- Guides a transformer's core and coils as a crane lowers them into the tank, where nobody can see the feet, then keeps them from shifting sideways.
- Datum: the tank's floor, a 5 mm steel plate that must stay unpierced and oil-tight.
- Four positions: 276 mm to each side of the tank's centre along it, and 88 mm across it.
- Mating foot: a steel bar 15 mm thick, its underside 8 mm above the floor when seated. Its hole is 22 mm, countersunk from below to 34 mm at 90°.
- A rubber ring with a 30 mm bore lies round each pin and carries the weight. It is 10 mm thick before loading.
- The crane may be 10 mm off to any side.
- Free height: 40 mm above the floor.
- Always under mineral oil, up to 100 °C.
- 2,000 a year, four to a tank.

The pin has to catch a foot that arrives up to 10 mm out of place, then hold it closely. It carries no weight, so a plain turned piece of S235 is enough. It is welded to the floor, which avoids a hole through the tank.

**Diameter, 20 mm.** This leaves 1 mm all round in the 22 mm hole. Inside the rubber ring's 30 mm bore it leaves 5 mm for the weld, and the foot's countersink clears that weld from above.

**Nose.** The top 11 mm taper to 10 mm diameter. Against the 34 mm countersink the tip can be (34 - 10) / 2 = 12 mm off centre and still enter.

**Height, 33 mm.** The full diameter reaches 22 mm above the floor. The straight part of the seated foot's hole runs from 14 to 23 mm, so 8 mm of it is guided. Before the rubber is squeezed the foot stands 2 mm higher, and 6 mm are still guided.

The part in CadQuery (millimetres):

```python
"""Locating pin."""

import cadquery as cq

LOCATOR_D = 20
LOCATOR_H = 33
LOCATOR_NOSE = 11

r = LOCATOR_D / 2

result = (
    cq.Workplane("XZ")
    .polyline([(0, 0), (r, 0), (r, LOCATOR_H - LOCATOR_NOSE), (r / 2, LOCATOR_H), (0, LOCATOR_H)])
    .close()
    .revolve(360, (0, 0), (0, 1))
)
```
